Inside a radiometer's dry, heated probe, this wheel puts one of four states into a light beam: open, two grey filters (12.5 across, 2 thick) or dark, a quarter turn apart. A small stepper turns it at 90°/s with 0.008 N m. From the motor's flange, its round 4 mm shaft reaches 15, the bench's surface lies at 4 and a circuit board at 22.4; above 15, a radius of 32 round the shaft is free. The beam runs parallel to the shaft, 20 from it, and is about 8 across. A magnet 4 across and 8 long, midway between two stops, must pass 24 from the shaft with its near end at 12, over a Hall switch. Forty a year.

The filters' pockets, which reach 26.35 from the shaft, set the size: a 56 mm disc leaves 1.65 mm of metal outside them, and 1.95 outside the magnet's hole. The disc is 3 thick and lies from 17 to 20 over the motor's flange, so it clears the circuit board by 2.4. I turn it from 6061, drill it, mill the filters' flat-floored pockets, and anodise it black against stray light.

Each filter drops into a pocket 12.7 across and 2 deep, on a 1 mm ledge with a 10.5 opening, wider than the beam, and is bonded there. The open stop is cut the same, and the fourth is left solid. The magnet is bonded into a 4.1 hole and hangs below the disc.

A hub 12 across and 10 long reaches down over the last 8 mm of the shaft, which carries the wheel without bearings of its own. An M3 set screw grips it.

CAD program (build123d, mm):

```python
"""Filter wheel. z = 0 is the disc's underside, 17 over the motor's flange, and z points away from the motor."""

import math
from build123d import *

LEAD = 0.5  # chamfer round the hub's lower end
NEMA8 = dict(side=20, length=28, pitch=16, screw=2, deep=2.5, pilot=15, boss=1.5, shaft=4, out=15, flat=4, flat_l=0, front=5, rear=6, corner=2)
GLASS_PLAY = 0.2
FILTER_R, FILTER_D, FILTER_T, FILTER_CLEAR = 20, 12.5, 2, 10.5
FILTER_WHEEL_D = 56
FILTER_WHEEL_T = 3
FILTER_HUB_D = 12
FILTER_HUB_L = 10
FILTER_SCREW_Z = -6
INDEX_R = 24
INDEX_ANGLE = 45
MAGNET_HOLE = 4.1
DOWN = (Align.CENTER, Align.CENTER, Align.MAX)


def polar(radius, angle):
    return radius * math.cos(math.radians(angle)), radius * math.sin(math.radians(angle))


def hole(diameter, depth):
    Cylinder(diameter / 2, depth, align=DOWN, mode=Mode.SUBTRACT)


def half_section(*corners):
    """The sketch of a turned piece from corners (diameter, z); a third number chamfers that corner."""
    points = []
    for before, (d, z, *edge), after in zip(corners[-1:] + corners[:-1], corners, corners[1:] + corners[:1]):
        here = Vector(d / 2, z)
        points += [here + (Vector(other[0] / 2, other[1]) - here).normalized() * edge[0] for other in (before, after)] if edge else [here]
    with BuildSketch(Plane.XZ) as section:
        with BuildLine():
            Polyline(*points, close=True)
        make_face()
    return section.sketch


FILTER_PLACES = [polar(FILTER_R, angle) for angle in (270, 0, 180)]  # the two attenuators and the open place; the fourth stays dark


def filter_wheel_blank():
    bore = NEMA8["shaft"] + 0.01
    with BuildPart() as blank:
        revolve(half_section((bore, -FILTER_HUB_L), (FILTER_HUB_D, -FILTER_HUB_L, LEAD), (FILTER_HUB_D, 0), (FILTER_WHEEL_D, 0), (FILTER_WHEEL_D, FILTER_WHEEL_T, 0.3), (bore, FILTER_WHEEL_T)))
    return blank.part


with BuildPart() as wheel:
    add(filter_wheel_blank())
    with Locations((0, 0, FILTER_WHEEL_T)):
        with Locations(*FILTER_PLACES):
            hole(FILTER_D + GLASS_PLAY, FILTER_T)
            hole(FILTER_CLEAR, FILTER_WHEEL_T)
        with Locations(polar(INDEX_R, INDEX_ANGLE)):
            hole(MAGNET_HOLE, FILTER_WHEEL_T)
    with Locations(Pos(0, -FILTER_HUB_D / 2, FILTER_SCREW_Z) * Rot(90, 0, 0)):
        hole(3, FILTER_HUB_D / 2)

result = wheel.part
```
